A lathe tool holder hangs in its post by a nut on an upright stud. Turning this nut sets the tool's height; a second nut jams it from above. Design the lower nut. Distances are from the stud's axis and the post's flat top.

- Stud: M5 × 0.8.
- Post's top: a recess leaves no support within 4.5 mm of the axis on the post's side; beyond that it is flat to at least 12 mm.
- Lock nut: bears downwards with a flat collar 10 mm across. Its 20 mm finger rim starts 6.5 mm above that contact, and both nuts must be gripped at once.
- Room: 15 mm radius, so that a hex key can pass beside it; 7 mm height, to leave thread for the lock nut.
- Load: a 150 g holder, plus jamming by hand.
- Setting to 0.1 mm with oily fingers, no tools.
- Damp garages; 3,000 needed yearly.

The recess decides the diameter. A 20 mm rim with a 0.5 mm chamfer is flat out to 9.5 mm, so 5 mm of it rests on the post. The same rim makes setting easy: 0.1 mm of height is 45° of turn, or 7.9 mm at the fingers. A straight knurl of 0.6 mm pitch gives grip when oily.

The rim is 3.5 mm high. A 10 mm collar rises 1.5 mm above it to meet the lock nut's collar, which puts 8 mm between the two rims for fingers. Total height is 5 mm, leaving about 3.6 mm of full thread between the countersunk mouths, plenty for a 150 g holder and hand jamming.

I turn it from free-cutting 11SMnPb30 bar, then knurl, tap, blacken and oil it. The black layer stops little rust by itself, so in a damp garage the nut must be kept oiled. The underside and the collar's face must be square to the thread, or the nut would rest and jam on one edge. A 0.4 mm radius at the collar's root suits the turning tool's nose.

CAD program (CadQuery, mm):

```python
"""Height nut."""

from math import pi
import cadquery as cq

THREAD = 5
THREAD_MOUTH = 5.6
NUT_D, RIM_H, COLLAR_D, RIM_CHAMFER = 20, 3.5, 10, 0.5
HEIGHT_NUT_H = 5
COLLAR_FILLET, COLLAR_CHAMFER = 0.4, 0.2
KNURL_PITCH, KNURL_DEPTH = 0.6, 0.25  # straight knurl, DIN 82 RAA
height = HEIGHT_NUT_H

nut = (
    cq.Workplane("XY")
    .circle(NUT_D / 2)
    .extrude(RIM_H)
    .edges("%CIRCLE")
    .chamfer(RIM_CHAMFER)
    .faces(">Z")
    .workplane()
    .circle(COLLAR_D / 2)
    .extrude(height - RIM_H)
)
nut = nut.edges(cq.selectors.RadiusNthSelector(0)).edges("<Z").fillet(COLLAR_FILLET)
nut = nut.faces(">Z").edges().chamfer(COLLAR_CHAMFER)
nut = nut.faces(">Z").workplane().cskHole(THREAD, THREAD_MOUTH, 90)
nut = nut.faces("<Z").workplane().cskHole(THREAD, THREAD_MOUTH, 90)

knurl = (
    cq.Workplane("XY")
    .polarArray(NUT_D / 2, 0, 360, round(pi * NUT_D / KNURL_PITCH))
    .polygon(4, 2 * KNURL_DEPTH)
    .extrude(RIM_H)
)

result = nut.cut(knurl)
```
